In a permanent-magnet holding brake, this part leads the flux from a ring of magnets to the armature and carries the whole brake on its housing. From the housing's floor: a recess there is 48.1 mm wide and 0.8 deep, and three M3 screws come through on a 41 mm circle at 90, 210 and 330 degrees, 3 mm beyond the floor. A spacer with a 32.06 mm bore, which holds magnets 34.2 to 46 mm across, lies behind the part's foot. The outer pole, with a 33.7 mm hole, is drawn against the spacer by three M2.5 button-head screws from the front, on a 39 mm circle at 30, 150 and 270 degrees. A coil bobbin with a 32.2 mm bore slides over. The armature, which has a 26.5 mm bore, lands at 27 mm with about 560 N over both poles, and a 16 mm hub and its shim turn inside the last 3.6 mm. The friction torque is 2 N m. 12,000 are needed yearly.

The shape is a tube on a flange, has to be soft magnetic, and is needed in thousands, so it is pressed and sintered. The tube is 32 mm outside and 22 inside, which clears the hub by 3 mm and gives a section of 424 mm². The armature covers only about 250 mm² of its end, outside the armature's own bore, and there the flux is densest. The flange is 4 mm thick: where it meets the tube, flux passes through π x 32 x 4 = 402 mm², about the same as the tube's section, so neither chokes the other.

The flange is 48 mm across to fit the recess. It has three M3 threads for the housing, and three clearance holes with counterbores 1.5 mm deep, since the button heads must lie below a face that stands on the floor.

The magnets' seat and the pole face are ground, with 23 mm between them held to 0.01, because the two poles have to end level. Steam treatment then gives the sintered iron a hard skin against galling.

The part in CadQuery (millimetres):

```python
"""Inner pole."""

import math
import cadquery as cq

M3 = 3
M25_FREE = 2.9
BRAKE_SCREW_CIRCLE = 41
POLE_D, POLE_LENGTH, POLE_FLANGE_T = 48, 27, 4
INNER_POLE_D, INNER_POLE_BORE = 32, 22
POLE_SCREW_CIRCLE, POLE_HEAD_ROOM, POLE_HEAD_SINK = 39, 5, 1.5


def polar(r, angle):
    return r * math.cos(math.radians(angle)), r * math.sin(math.radians(angle))


def circle_of(diameter, count, start):
    return [polar(diameter / 2, start + 360 * k / count) for k in range(count)]


BRAKE_SCREWS = circle_of(BRAKE_SCREW_CIRCLE, 3, 90)
POLE_SCREWS = circle_of(POLE_SCREW_CIRCLE, 3, 30)


def inner_pole_blank(stock=0):
    bore, tube, flange, seat = INNER_POLE_BORE / 2, INNER_POLE_D / 2, POLE_D / 2, POLE_FLANGE_T + stock
    return (
        cq.Workplane("XZ")
        .polyline([(bore, 0), (flange - 0.5, 0), (flange - 0.2, 0.3), (flange, 0.3), (flange, seat),
                   (tube, seat), (tube, POLE_LENGTH + stock), (bore, POLE_LENGTH + stock)])
        .close()
        .revolve(360, (0, 0, 0), (0, 1, 0))
    )


pole = (
    inner_pole_blank()
    .copyWorkplane(cq.Workplane("XY"))
    .pushPoints(BRAKE_SCREWS)
    .circle(M3 / 2)
    .cutBlind(POLE_FLANGE_T)
    .pushPoints(POLE_SCREWS)
    .circle(M25_FREE / 2)
    .cutBlind(POLE_FLANGE_T)
    .pushPoints(POLE_SCREWS)
    .circle(POLE_HEAD_ROOM / 2)
    .cutBlind(POLE_HEAD_SINK)
)

result = pole
```
